This part keeps a quadcopter's propellers off walls and people, and the craft stands on it. Datum: ground under the centre of the motor square; x aft, y right, mm.

- Propellers of 76 turn at (±43.8, ±43.8); their tips sweep z 13 to 15. A flat wall must meet the guard first.
- Four posts, 3.8 across, end at z 16 at (0, ±25), (-34, 0) and (40, 0). M2 screws enter them from below.
- The same screws hold a tray against the guard at z 10.5; the tray hangs down to z 2.5.
- A video unit, 33 x 31, its long side on the +x+y diagonal, fills z 4 to 19 at the centre. Leave openings about 20 wide toward (+x, -y) and (-x, +y) for its card and plug.
- A capacitor hangs down to z 18.4 over the first opening.
- At most 195 square, and light.
- 6,000 a year, for knocks at walking pace.

Knocks ask for a tough plastic, and 6,000 a year pays for a mould, so this is one polycarbonate moulding. The ducts have a bore of 78.6, which leaves 1.3 round a 76 propeller, and open to 83.2 at the top so that air enters smoothly. Hollow waists join the rings into one bumper, 175.3 square, 5.8 outside the blade tips.

The rim is only 5 high, from z 10.5 to 15.5, to save weight, and still covers the tips' sweep. The ducts are open above and below, so a finger can reach the blades there. Windows and pockets thin the webs between the rings.

Six tapered feet reach the ground and keep the tray 2.5 off it. Each post sits 1 deep in a boss, and the side bosses are notched for the unit's corners. Over the two openings the ring rises as a bridge to z 17.3, 1.1 below the capacitor.

The model, in build123d:

```python
"""Guard."""

import functools
import math
from build123d import *

DIAGONAL = 124
ARM = DIAGONAL / 2 / math.sqrt(2)  # a motor's x and y
ROTORS = {"front left": (-1, -1), "rear left": (1, -1), "rear right": (1, 1), "front right": (-1, 1)}
MOTORS = [(sx * ARM, sy * ARM) for sx, sy in ROTORS.values()]
SIDE_POST, FRONT_POST, REAR_POST = 25, -34, 40
POSTS = [(0, -SIDE_POST), (0, SIDE_POST), (FRONT_POST, 0), (REAR_POST, 0)]
DRAFT, LEAD_IN = 1.5, 0.3
M2_CLEAR = 2.2
GUARD_Z, GUARD_H = 10.5, 5
GUARD_TOP = GUARD_Z + GUARD_H
DUCT_R, MOUTH_R, MOUTH_H = 39.3, 41.6, 3.2  # bore, and its bell mouth
RING_R, BUMPER_R, BUMPER_W = 42.2, 43.8, 3.1
SIDE_WAIST_R, END_WAIST_R = 83, 64
SIDE_WAIST = ARM + math.sqrt((BUMPER_R + SIDE_WAIST_R) ** 2 - ARM**2)  # centres of the waists' arcs
END_WAIST = ARM + math.sqrt((BUMPER_R + END_WAIST_R) ** 2 - ARM**2)
TIE_Y, TIE_R, TIE_W = 59.5, 13.3, 1.3  # curved tie behind each side waist
SIDE_WINDOW, END_WINDOW = 49.5, 58  # where the windows between the rings begin
BAY_Y, BAY_FRONT, BAY_REAR = 21.7, -30, 36
VIDEO_L, VIDEO_W, VIDEO_PLAY = 33, 31, 0.3  # the bay takes a standard 33 x 31 x 15 video unit, set diagonally
COLLAR_GAP = 3.4  # where that unit's corners pass the side posts
SIDE_POCKETS, END_POCKET, POCKET_W, POCKET_DEEP = [(28.8, 40), (44.5, 48.2)], (46, 56.5), 5.4, 3.4
BOSS_D, BOSS_H, POST_SOCKET = 6.4, 6.5, 1
GAP = (-8.5, 13.5, -27, -16)  # in the ring before the video unit's card slot, along and across the diagonal
BRIDGES, BRIDGE_H = (45, 225), 1.8
BRIDGE = [(-11, -19.6, 0.5), (-8, -18.2, 2), (11, -18.2, 2), (15.8, -21.8, 0.5), (15.8, -24.8, 0.5), (10, -21.8, 4), (-7, -21.8, 4), (-11, -22.8, 0.5)]
SIDE_FOOT, RING_FOOT, FOOT_T, FOOT_ANGLE = (15.6, 6.8), (13, 6), 2.2, 31.5  # widths at root and tip
POST_D = 3.8
POST_Z = GUARD_Z + BOSS_H - POST_SOCKET


def outline(corners):
    """A face through corners (x, y) or (x, y, radius)."""
    if sum(a[0] * b[1] - b[0] * a[1] for a, b in zip(corners, corners[1:] + corners[:1])) < 0:
        corners = corners[::-1]
    points, arcs = [Vector(c[0], c[1]) for c in corners], []
    for k, corner in enumerate(corners):
        here, radius = points[k], corner[2] if len(corner) > 2 else 0
        back, on = (points[k - 1] - here).normalized(), (points[(k + 1) % len(points)] - here).normalized()
        half = math.acos(max(-1, min(1, back.dot(on)))) / 2
        reach = radius / math.tan(half)
        middle = here + (back + on).normalized() * (radius / math.sin(half) - radius) if radius else None
        arcs.append((here + back * reach, middle, here + on * reach))
    edges = []
    for (start, middle, end), following in zip(arcs, arcs[1:] + arcs[:1]):
        if middle is not None:
            edges.append(Edge.make_three_point_arc(start, middle, end))
        if (following[0] - end).length > 1e-6:
            edges.append(Edge.make_line(end, following[0]))
    return Face(Wire(edges))


def along_y(y):
    """A sketch plane in x and z that extrudes toward -y."""
    return Plane.XZ.offset(-y)


BASE = (Align.CENTER, Align.CENTER, Align.MIN)


def guard_outline():
    """Four ring arcs, joined by hollow waists."""
    edges = []
    motor, side, end = Vector(ARM, ARM), Vector(0, SIDE_WAIST), Vector(END_WAIST, 0)
    quarter = [motor + (end - motor).normalized() * BUMPER_R, motor + Vector(1, 1).normalized() * BUMPER_R, motor + (side - motor).normalized() * BUMPER_R]
    for sx, sy in ROTORS.values():
        edges.append(Edge.make_three_point_arc(*[(sx * p.X, sy * p.Y) for p in quarter]))
    for s in (-1, 1):
        a, b = quarter[0], quarter[2]
        edges.append(Edge.make_three_point_arc((s * a.X, a.Y), (s * (END_WAIST - END_WAIST_R), 0), (s * a.X, -a.Y)))
        edges.append(Edge.make_three_point_arc((b.X, s * b.Y), (0, s * (SIDE_WAIST - SIDE_WAIST_R)), (-b.X, s * b.Y)))
    face = Face(Wire(edges))
    return face if face.normal_at().Z > 0 else -face


def between_rings(region, corner=0.5):
    """What lies of a region between the rings and inside the bumper, with round corners."""
    with BuildSketch() as room:
        add(region)
        with Locations(*MOTORS):
            Circle(RING_R, mode=Mode.SUBTRACT)
        with Locations((0, SIDE_WAIST), (0, -SIDE_WAIST)):
            Circle(SIDE_WAIST_R + BUMPER_W, mode=Mode.SUBTRACT)
        with Locations((END_WAIST, 0), (-END_WAIST, 0)):
            Circle(END_WAIST_R + BUMPER_W, mode=Mode.SUBTRACT)
    face = room.faces().sort_by(SortBy.AREA)[-1]
    return face.fillet_2d(corner, face.vertices())


def box_face(x0, x1, y0, y1):
    return outline([(x0, y0), (x1, y0), (x1, y1), (x0, y1)])


def foot(radius, root, tip):
    """A tapered foot under the wall that lies at this radius along +y."""
    with BuildPart() as leg:
        with BuildSketch(Plane.YZ):
            Polygon((radius + 0.25, 0), (radius + FOOT_T - 0.35, 0), (radius + FOOT_T, GUARD_Z), (radius, GUARD_Z), align=None)
        revolve(axis=Axis.Z)
        with BuildSketch(along_y(radius + 2 * FOOT_T)):
            half = [(tip / 2, 0, 1.2), (root / 2, GUARD_Z + 0.3, 5), (root, GUARD_Z + 0.3, 0), (root, GUARD_TOP, 0)]
            add(outline(half + [(-x, z, r) for x, z, r in reversed(half)]))
        extrude(amount=4 * FOOT_T, mode=Mode.INTERSECT)
    return leg.part


def ring_gap():
    with BuildPart() as gap:
        with BuildSketch(Plane.XY.offset(GUARD_Z)):
            add(box_face(*GAP))
        extrude(amount=GUARD_H + 0.2, taper=DRAFT)
    return gap.part


@functools.cache
def make_guard():
    top = Plane.XY.offset(GUARD_TOP)
    tie = Face(Wire.make_circle(TIE_R)).moved(Pos(0, TIE_Y))
    behind_tie = box_face(-18, 18, 70, 80) - Face(Wire.make_circle(TIE_R + TIE_W)).moved(Pos(0, TIE_Y))
    through = [between_rings(tie & box_face(-15, 15, SIDE_WINDOW, 80)), between_rings(box_face(END_WINDOW, 80, -16, 16))]
    deep = [between_rings(box_face(-POCKET_W / 2, POCKET_W / 2, *span), 0.4) for span in SIDE_POCKETS]
    deep += [between_rings(box_face(*END_POCKET, -POCKET_W / 2, POCKET_W / 2), 0.4)]
    deep += [between_rings(behind_tie & box_face(*span, 70, 80), 0.4) for span in ((6.5, 18), (-18, -6.5))]
    shallow = between_rings(behind_tie & box_face(-5.3, 5.3, 70, 80), 0.4)
    bay = between_rings(box_face(BAY_FRONT, BAY_REAR, -BAY_Y, BAY_Y))
    ring_foot, side_foot = foot(DUCT_R + 0.1, *RING_FOOT), foot(SIDE_WAIST_R + 0.1, *SIDE_FOOT)
    with BuildPart() as guard:
        with BuildSketch(Plane.XY.offset(GUARD_Z)):
            add(guard_outline())
        extrude(amount=GUARD_H, taper=DRAFT)
        fillet(guard.edges().group_by(Axis.Z)[-1], 0.6)
        # ducts with bell mouths
        with BuildPart(mode=Mode.PRIVATE) as duct:
            with BuildSketch(Plane.XZ):
                with BuildLine():
                    throat = (DUCT_R + 0.05, GUARD_TOP - MOUTH_H)
                    Polyline((MOUTH_R, GUARD_TOP), (0, GUARD_TOP), (0, GUARD_Z), (DUCT_R, GUARD_Z), throat)
                    TangentArc(throat, (MOUTH_R, GUARD_TOP), tangent=(0.05, GUARD_H - MOUTH_H))
                make_face()
            revolve(axis=Axis.Z)
        with Locations(*MOTORS):
            add(duct.part, mode=Mode.SUBTRACT)
        # windows and pockets between the rings
        extrude(top * bay, amount=-GUARD_H, taper=DRAFT, mode=Mode.SUBTRACT)
        for turn in (Rot(0, 0, 0), Rot(0, 0, 180)):
            for faces, depth in ((through, GUARD_H), (deep, POCKET_DEEP), ([shallow], 1)):
                for face in faces:
                    extrude(top * (turn * face), amount=-depth, taper=DRAFT, mode=Mode.SUBTRACT)
        # two rings are open toward the video unit's card slot and port, under a raised bridge
        for turn in BRIDGES:
            with BuildSketch(Plane.XY.offset(GUARD_Z).rotated((0, 0, turn))):
                add(outline(BRIDGE))
            extrude(amount=GUARD_H + BRIDGE_H, taper=DRAFT)
            add(Rot(0, 0, turn) * ring_gap(), mode=Mode.SUBTRACT)
        # bosses with a socket for each post
        with Locations(Plane.XY.offset(GUARD_Z)), Locations(*POSTS):
            Cone(BOSS_D / 2, BOSS_D / 2 - 0.15, BOSS_H, align=BASE)
            Cylinder(M2_CLEAR / 2, BOSS_H, align=BASE, mode=Mode.SUBTRACT)
        with Locations(Plane.XY.offset(POST_Z)), Locations(*POSTS):
            Cone(POST_D / 2 + 0.1, POST_D / 2 + LEAD_IN, POST_SOCKET, align=BASE, mode=Mode.SUBTRACT)
        # notches in the side bosses for two corners of the video unit
        with BuildSketch(Plane.XY.offset(GUARD_Z)):
            RectangleRounded(VIDEO_L + 2 * VIDEO_PLAY, VIDEO_W + 2 * VIDEO_PLAY, 0.5, rotation=45)
        extrude(amount=BOSS_H, taper=-1, mode=Mode.SUBTRACT)
        with BuildSketch(Plane.XY.offset(POST_Z)):
            Rectangle(COLLAR_GAP, 2 * SIDE_POST)
        extrude(amount=POST_SOCKET, taper=-DRAFT, mode=Mode.SUBTRACT)
        # feet
        for sx, sy in ROTORS.values():
            add(Pos(sx * ARM, sy * ARM) * Rot(0, 0, (90 + 90 * sy) + sx * sy * FOOT_ANGLE) * ring_foot)
        for s in (-1, 1):
            add(Pos(0, s * SIDE_WAIST) * Rot(0, 0, 90 + 90 * s) * side_foot)
    return guard.part


result = make_guard()
```
